Service staff reach a delivery robot's electronics through a 164 x 254 mm opening in the plastic top of its base, and this part closes it against up to half a litre of spilt soup. Six M3 threaded inserts sit round the opening at x = ±89, y = 0 and ±112 from its centre, under a foam seal 1.5 mm thick that works at 1 mm. The part leaves sideways, along x, through a gap 28 mm high between posts that stand 284 mm apart in y; its screws are reached from above through a 190 x 256 mm hole. It carries no load, and 300 a year are built.

The way out sets the size. Posts 284 mm apart allow 278 mm of length, with 3 mm to spare at each end. At 192 mm wide it overlaps the opening by 14 mm at the sides and 12 mm at the ends, which is the land for the seal.

It is a flat plate of 3 mm black ABS, cut from sheet with 10 mm corners. A moulded or raised lid would be stiffer, but it would take height from the gap, and the plastic top under the seal would still bow.

Fourteen 3.4 mm holes lie in the middle of the lands, so each screw presses the foam evenly inwards and outwards: ten at the sides, at x = ±89, y = 0, ±56 and ±112, and four at the ends, at x = ±30, y = ±133. Neighbours stand at most 63 mm apart. With screws at the six inserts alone, the sheet's own stiffness would have to press the seal over the 178 mm between the corners. It can't: even soft foam, at about 10 kPa, pushes up with 0.12 N/mm on the 12 mm land, and half the sheet, 139 mm wide, would bow by 5 x 0.12 x 178⁴ / (384 x 2300 x 313) = 2.2 mm if that push lasted, where the seal has only 0.5 mm of squeeze to give. The push fades as the foam swells, so the sheet would stop just short of lifting clear, but at most 0.5 x 0.5 / (0.5 + 2.2) = 0.09 mm of squeeze would be left midway, 6% of the foam's thickness, where a foam seal wants about 25%. Soup would get in at the ends, and the 112 mm spans at the sides would have little in hand.

Over 63 mm even the 12 mm land by itself, running on past each screw, bows only 0.12 x 63⁴ / (384 x 2300 x 27) = 0.08 mm. The plastic top below bows about as much, which leaves 0.5 x 0.5 / (0.5 + 0.16) = 0.38 mm of squeeze midway, the 25% that the foam wants. That holds for the straight runs. Round each corner the land runs 21 + 59 = 80 mm from screw to screw, and needs the help of the sheet inside it, which this sum leaves out. The ends, and their corners most of all, are the place to watch in a leak test.

The eight screws beyond the first six, at x = ±89, y = ±56 and at x = ±30, y = ±133, ask something of three neighbours. The designer of the plastic top is asked for an M3 insert at each, and the seal's designer for a 3.4 mm hole at each. The heads at the ends reach out to y = ±136, so the designer of the plate above is asked to lengthen the access hole from 256 to 278 mm in y.

The part in build123d (millimetres):

```python
"""Hatch."""

from build123d import *

CAB_H = 900
COVER_T = 3
HATCH = (192, 278, 10)
# At most 63 apart, so that the sheet keeps the foam seal squeezed between them
HATCH_SCREWS = [(x, y) for x in (-89, 89) for y in (-112, -56, 0, 56, 112)] + [(x, y) for x in (-30, 30) for y in (-133, 133)]
CUT = Mode.SUBTRACT


def holes(d, points, plane=Plane.XY):
    with Locations(*[plane.location * Pos(*p) for p in points]):
        Cylinder(d / 2, 3 * CAB_H, mode=CUT)


def rounded(w, h, r, plane=Plane.XY, centre=(0, 0)):
    with BuildSketch(plane, mode=Mode.PRIVATE) as sketch:
        with Locations(centre):
            RectangleRounded(w, h, r)
    return sketch.sketch


with BuildPart() as hatch:
    extrude(rounded(*HATCH), COVER_T)
    holes(3.4, HATCH_SCREWS)

result = hatch.part
```
